The belt guard of a wet tile saw is a plastic shell, open at the back, which needs a mount that also closes that opening. The datum is the blade shaft's axis in the plane of the opening. The motor shaft is 192 mm behind and 111 mm above. Inside, the shell has radii of 35.5 mm round the blade shaft and 23.5 mm round the motor shaft, joined by straight walls. Five M5 screws pass through these walls 10 mm in from the opening: 50, 109 and 168 mm along the upper wall, 42 and 168 mm along the lower. A 30 mm hub and a 28.5 mm motor nose, which moves horizontally, 3 mm toward the blade shaft and 5 mm away from it, pass through. The head's deck is 34 mm up, its edge 4.5 mm behind the opening, with M6 holes 18 mm behind the opening, at 46 and 84 mm toward the motor. From this edge a skirt hangs down to 12 mm below the blade shaft's axis. The shell is 50 mm deep; a hand may press its outer edge with 100 N. Build 3,000 a year.

One sheet can close the back, stand on the deck and hold the shell, so the stay is laser cut from 3 mm S235, folded and zinc plated.

The plate follows the shell's inside outline and lies 0.5 mm short of the opening. The hub gets a 34 mm hole. The motor nose gets a slot 31 mm wide and 37 mm long, set level, so the belt can be tensioned with the stay in place. Centred on the motor shaft, it would let the nose move 4.25 mm each way, 0.75 mm short of the 5 mm away from the blade shaft. So its middle lies 1 mm farther from the blade shaft, and the nose can move 3.25 mm toward that shaft and 5.25 mm away from it.

The foot is folded out of the plate itself, 61 mm wide, with two holes for the M6 bolts; the head's skirt covers the window that it leaves. With 100 N on the shell's outer edge it bends where its flat begins, 6.5 mm behind the opening: 100 x 56.5 = 5,650 N·mm on 91.5 mm³ gives 62 MPa.

Three flanges reach into the shell against its walls, a long one above and two short ones below. Their five 6.4 mm holes take M5 clinch nuts, so the shell's screws go in from outside.

The part in CadQuery (millimetres):

```python
"""Guard stay. The belt guard's bracket: a plate that shuts the guard's back, a foot on the head plate and three flanges inside the guard.

The origin is on the blade shaft's axis, 181 mm behind the guard's opening; the guard lies toward -y, the motor toward -x, and z is up.
"""

from math import asin, atan2, cos, degrees, pi, radians, sin, sqrt, tan
import cadquery as cq

DRAFT = 1
LEAN = tan(radians(DRAFT))
PITCH = 5
BELT_TEETH = 115
TEETH = (13, 39)
R1, R2 = (n * PITCH / (2 * pi) for n in TEETH)
RUNS = BELT_TEETH * PITCH - pi * (R1 + R2)
CENTRES = (RUNS + sqrt(RUNS**2 - 8 * (R2 - R1) ** 2)) / 4
MOTOR_Z = 111
MOTOR_X = -sqrt(CENTRES**2 - MOTOR_Z**2)
SLOPE = degrees(atan2(MOTOR_Z, -MOTOR_X))
HUB_D = 30
DECK_Z = 34
CASE_Y = -181
CASE_R = (26, 38)
CASE_T = 2.5
CASE_TAPER = degrees(asin((CASE_R[1] - CASE_R[0]) / CENTRES))
CASE_SCREWS = [(1, -50), (1, -109), (1, -168), (-1, -42), (-1, -168)]  # side, and place along it
STAY_FLANGES, STAY_BOLTS, STAY_T = [(1, -178, -42), (-1, -52, -32), (-1, -178, -158)], [(-84, -163), (-46, -163)], 3
Z = cq.Vector(0, 0, 1)
CASE_SIDES = {s: SLOPE - s * CASE_TAPER for s in (-1, 1)}  # turn about y that lays x along the belt guard's lower and upper wall


def bent(t, line, x0, x1):
    """Sheet bent once, from x0 to x1, by the three (y, z) corners of its middle line; the bend's inner radius is t."""
    p, q, r = (cq.Vector(*c) for c in line)
    a, b = (q - p).normalized(), (r - q).normalized()
    m, n = Z.cross(a) * (t / 2), Z.cross(b) * (t / 2)
    reach = 1.5 * t * a.cross(b).Length / (1 + a.dot(b))
    u, v = q - a * reach, q + b * reach  # ends of the bend
    c = [(w.x, w.y) for w in (p + m, u + m, v + n, r + n, r - n, v - n, u - m, p - m)]
    return (
        cq.Workplane("YZ")
        .workplane(offset=x0)
        .moveTo(*c[0])
        .lineTo(*c[1])
        .tangentArcPoint(c[2], relative=False)
        .lineTo(*c[3])
        .lineTo(*c[4])
        .lineTo(*c[5])
        .tangentArcPoint(c[6], relative=False)
        .lineTo(*c[7])
        .close()
        .extrude(x1 - x0)
    )


def along_side(part, s):
    return part.rotate((0, 0, 0), (0, 1, 0), CASE_SIDES[s])


t, y, (x0, x1) = STAY_T, CASE_Y + 2, (-95, -34)
top, low = CASE_R[1] - CASE_T - t / 2, DECK_Z + 2 * t + 1

# x from motor to blade shaft, z outward
drive = cq.Plane(
    origin=(MOTOR_X, y + t / 2, MOTOR_Z),
    xDir=(cos(radians(SLOPE)), 0, -sin(radians(SLOPE))),
    normal=(0, -1, 0),
)
(r1, r2), a = (r - CASE_T for r in CASE_R), radians(CASE_TAPER)
p, q = (-r1 * sin(a), -r1 * cos(a)), (CENTRES - r2 * sin(a), -r2 * cos(a))
stay = (
    cq.Workplane(drive)
    .moveTo(*p)
    .lineTo(*q)
    .threePointArc((CENTRES + r2, 0), (q[0], -q[1]))
    .lineTo(p[0], -p[1])
    .threePointArc((-r1, 0), p)
    .close()
    .moveTo(-cos(radians(SLOPE)), -sin(radians(SLOPE)))  # level with the motor shaft, 1 farther from the blade shaft
    .slot2D(6 + 31, 31, SLOPE)  # the motor's nose moves here as the belt is tensioned
    .moveTo(CENTRES, 0)
    .circle(HUB_D / 2 + 2)
    .extrude(t)
)

# the foot is bent up from here; the head plate's skirt covers the place
stay = stay.cut(
    cq.Workplane("XY", origin=(x0 - t, y - t, 10)).box(x1 - x0 + 2 * t, 2 * t, low - 10, centered=False)
)
stay = stay.union(bent(t, [(y, low), (y, DECK_Z + t / 2), (-154, DECK_Z + t / 2)], x0, x1))

for s, u0, u1 in STAY_FLANGES:
    root = s * (top - 2 * t)
    gap = cq.Workplane("XY", origin=((u0 + u1) / 2, y, (root + s * CASE_R[1]) / 2)).box(
        u1 - u0 + 2 * t, 2 * t, CASE_R[1] - top + 2 * t
    )
    flange = bent(t, [(y, root), (y, s * (top + 2 * LEAN)), (y - 19, s * (top - 17 * LEAN))], u0, u1)
    stay = stay.cut(along_side(gap, s)).union(along_side(flange, s))

stay = stay.cut(
    cq.Workplane("XY", origin=(0, 0, DECK_Z + t)).pushPoints(STAY_BOLTS).circle(6.6 / 2).extrude(-t)
)
for s, u in CASE_SCREWS:
    wall = cq.Plane(origin=(u, CASE_Y, s * CASE_R[1]), xDir=(1, 0, 0), normal=(0, -LEAN, s))
    hole = cq.Workplane(wall).moveTo(0, -10 * s).circle(6.4 / 2).extrude(-(CASE_T + t + 0.5))  # for clinch nuts
    stay = stay.cut(along_side(hole, s))

result = stay
```
